Please design the plate between a robot's wrist and a welding tool of about 59 kg. Datum: the tool's rear face, on the wrist axis.

- Robot: ISO 9409-1-125-6-M10, so six M10 on a 125 mm circle, an 80 mm pilot bore and a 10 mm dowel hole on the same circle, at the top. The wrist housing behind is up to 250 mm across.
- Tool: 20 mm aluminium plate with a 63 mm pilot bore, 5 mm deep, and one 6 mm dowel 100 mm to the right, seen from the robot, standing 6 mm out. You may choose the screw pattern.
- A sensor hub on the tool begins 160 mm to one side.

The plate goes on the robot first. The tool must then bolt on and come off with the arm in place. Welding pushes with 966 N, parallel to the flange and 150 mm in front of it. Indoor cell; 12 a year.

The robot's own screws end up covered by the tool, so the tool needs a second set that can be reached beside the wrist. Six M8 on a 270 mm circle, three each side at 20° spacing, lie with their counterbores just outside the 250 mm housing.

That makes the plate 296 mm wide, which clears the hub by 12 mm. A height of 145 mm holds the 125 mm circle with 5 mm of metal outside the dowel. I mill it from 40 mm 6061-T6, which leaves a 30 mm plate with both pilots in one piece, and give it 32 mm corner chamfers.

The M10 heads sink 20 mm from the tool's side, leaving 10 mm under them and nothing proud. Pilots of 80 and 63 mm centre both joints. A 10 mm dowel, 20 mm long and pressed 11 mm into the plate, enters the robot's dowel hole and sets the plate's angle. A slot for the 6 mm dowel sets the angle without fighting the pilot. A 45 mm bore runs through the middle.

With this 30 mm plate the weld force acts 120 mm in front of the M8 joint: 966 N × 0.12 m = 116 N·m. The outer M8 rows are 92 mm apart, so each of their screws takes about 630 N.

The part in CadQuery (millimetres):

```python
"""Wrist adapter. z = 0 lies on the tool's rear face, z points to the robot and y up; the far face is ISO 9409-1-125-6-M10."""

import math
import cadquery as cq

CLEARANCE = {3: 3.4, 4: 4.5, 5: 5.5, 6: 6.6, 8: 9, 10: 11}
COUNTERBORE = {3: 6.5, 4: 8, 5: 10, 6: 11, 8: 15, 10: 18}
LEAD_IN = 0.5
PILOT_PLAY = 0.04
DOWEL = 6
DOWEL_ROOM = 7
DOWEL_SLOT = 8
ADAPTER_W, ADAPTER_H, ADAPTER_T, ADAPTER_CORNER, ADAPTER_BORE = 296, 145, 30, 32, 45
ADAPTER_PCD, ADAPTER_SPREAD, ADAPTER_DOWEL = 270, 20, 100  # the tool's six screws and their driver pass a wrist housing of up to 250
ISO_PCD, ISO_PILOT, ISO_PILOT_H, ISO_DOWEL, ISO_SINK = 125, 80, 6, 10, 20
ADAPTER_PILOT, ADAPTER_PILOT_H = 63, 4


def polar(r, angle):
    return (r * math.cos(math.radians(angle)), r * math.sin(math.radians(angle)))


ADAPTER_SCREWS = [polar(ADAPTER_PCD / 2, side + k * ADAPTER_SPREAD) for side in (0, 180) for k in (-1, 0, 1)]

REAR = cq.Workplane(cq.Plane(origin=(0, 0, 0), xDir=(1, 0, 0), normal=(0, 0, -1)))
FRONT = cq.Workplane("XY", origin=(0, 0, ADAPTER_T))

# plate
adapter = (
    cq.Workplane("XY")
    .box(ADAPTER_W, ADAPTER_H, ADAPTER_T, centered=(True, True, False))
    .edges("|Z")
    .chamfer(ADAPTER_CORNER)
)

# pilots, with their play and lead-in, and the bore
adapter = (
    adapter.copyWorkplane(REAR)
    .circle((ADAPTER_PILOT - PILOT_PLAY) / 2)
    .extrude(ADAPTER_PILOT_H)
    .faces("<Z")
    .edges()
    .chamfer(LEAD_IN)
    .copyWorkplane(FRONT)
    .circle((ISO_PILOT - PILOT_PLAY) / 2)
    .extrude(ISO_PILOT_H)
    .faces(">Z")
    .edges()
    .chamfer(LEAD_IN)
    .faces(">Z")
    .workplane()
    .hole(ADAPTER_BORE)
)

# robot side: screws from the rear, dowel with its lead-in
adapter = (
    adapter.copyWorkplane(REAR)
    .polarArray(ISO_PCD / 2, 0, 360, 6)
    .cboreHole(CLEARANCE[10], COUNTERBORE[10], ISO_SINK)
    .copyWorkplane(FRONT)
    .pushPoints([(0, ISO_PCD / 2)])
    .cskHole(ISO_DOWEL, ISO_DOWEL + 2 * LEAD_IN, 90, depth=12)
)

# tool side: screws from the front, slot that clocks the adapter on the tool's dowel
adapter = (
    adapter.copyWorkplane(FRONT)
    .pushPoints(ADAPTER_SCREWS)
    .cboreHole(CLEARANCE[8], COUNTERBORE[8], 8 + 0.5)
    .copyWorkplane(cq.Workplane("XY", origin=(ADAPTER_DOWEL, 0, 0)))
    .slot2D(DOWEL_SLOT, DOWEL + PILOT_PLAY)
    .cutBlind(DOWEL_ROOM)
)

result = adapter
```
